A vacuum filter hangs under the floor of a lifter's cabinet, where its bowl can be seen and emptied. Design what holds it. Depths count down from the floor's underside.

- Floor: two M6 threads, 44 apart, in line with the filter's ports. The screws have heads 3.3 high.
- Filter: a round head of 64 with two opposite G1/2 ports, 82 from face to face. The ports' axis lies 26 below the head's top and is wanted at depth 35. It has no mounting holes.
- A hose fitting with 12 mm of thread and a 24 mm hexagon is screwed into each port.
- The bowl unscrews downward and must stay free from depth 65.
- Weight 0.25 kg, plus the pull of two hoses and the jolts of landing.
- Damp and scale dust. Make 100 a year.

Since the filter has no mounting holes, I hold it by its ports. A U of sheet fits over it, 82 inside, and each hose fitting clamps one cheek between its hexagon and the port's face.

The sheet is 3 mm: stiff enough for hose pull, and it still leaves 9 of the fitting's 12 mm of thread in the port. I choose stainless 304, left bare, because paint would be crushed under the hexagons and let the fittings loosen.

The piece is cut by laser and bent twice. The cheeks are 44 wide and end at depth 58, above the bowl's free space, with corners rounded by 18. Their 21.5 holes sit at depth 35 and pass the G1/2 thread.

Two 6.6 holes in the back take the floor screws. The filter's top lies at depth 9, so after 3 of sheet and 3.3 of screw head, 2.7 are left.

The model, in CadQuery:

```python
"""Filter hanger. Its back lies under the cabinet's floor at z = 0; the filter's hose tails are screwed in through its cheeks."""

import cadquery as cq

CLEARANCE = {3: 3.4, 4: 4.5, 5: 5.5, 6: 6.6, 8: 9, 10: 11, 18: 19, 20: 21}
BEAM_H = 120
BEAM_Z = 315
BEAM_TOP = BEAM_Z + BEAM_H / 2
BAR_T = 10
CAB_Z = BEAM_TOP + BAR_T
FILTER_Z = 376
FILTER_PORT_Z = -26
FILTER_PORT_X = 41
HANGER_W, HANGER_H, HANGER_T, HANGER_R, HANGER_HOLE = 44, 58, 3, 18, 21.5
HANGER_SCREW_X = 22


def channel(w, h, t, r, plane):
    """Sheet bent to a U: outside sizes, the back on the plane's x axis, inside radius r."""
    ro = r + t
    return (
        cq.Workplane(plane)
        .moveTo(-w / 2, h)
        .lineTo(-w / 2, ro)
        .tangentArcPoint((ro, -ro))
        .lineTo(w / 2 - ro, 0)
        .tangentArcPoint((ro, ro))
        .lineTo(w / 2, h)
        .lineTo(w / 2 - t, h)
        .lineTo(w / 2 - t, ro)
        .tangentArcPoint((-r, -r))
        .lineTo(ro - w / 2, t)
        .tangentArcPoint((-r, r))
        .lineTo(t - w / 2, h)
        .close()
    )


back = cq.Plane(origin=(0, 0, 0), xDir=(1, 0, 0), normal=(0, 1, 0))
hanger = (
    channel(2 * (FILTER_PORT_X + HANGER_T), HANGER_H, HANGER_T, HANGER_T, back)
    .extrude(HANGER_W / 2, both=True)
    .edges("|X and <Z")
    .fillet(HANGER_R)
)
port_holes = (
    cq.Workplane("YZ")
    .moveTo(0, FILTER_Z + FILTER_PORT_Z - CAB_Z)
    .circle(HANGER_HOLE / 2)
    .extrude(2 * FILTER_PORT_X, both=True)
)
screw_holes = (
    cq.Workplane("XY")
    .pushPoints([(-HANGER_SCREW_X, 0), (HANGER_SCREW_X, 0)])
    .circle(CLEARANCE[6] / 2)
    .extrude(-HANGER_T)
)

result = hanger.cut(port_holes).cut(screw_holes)
```
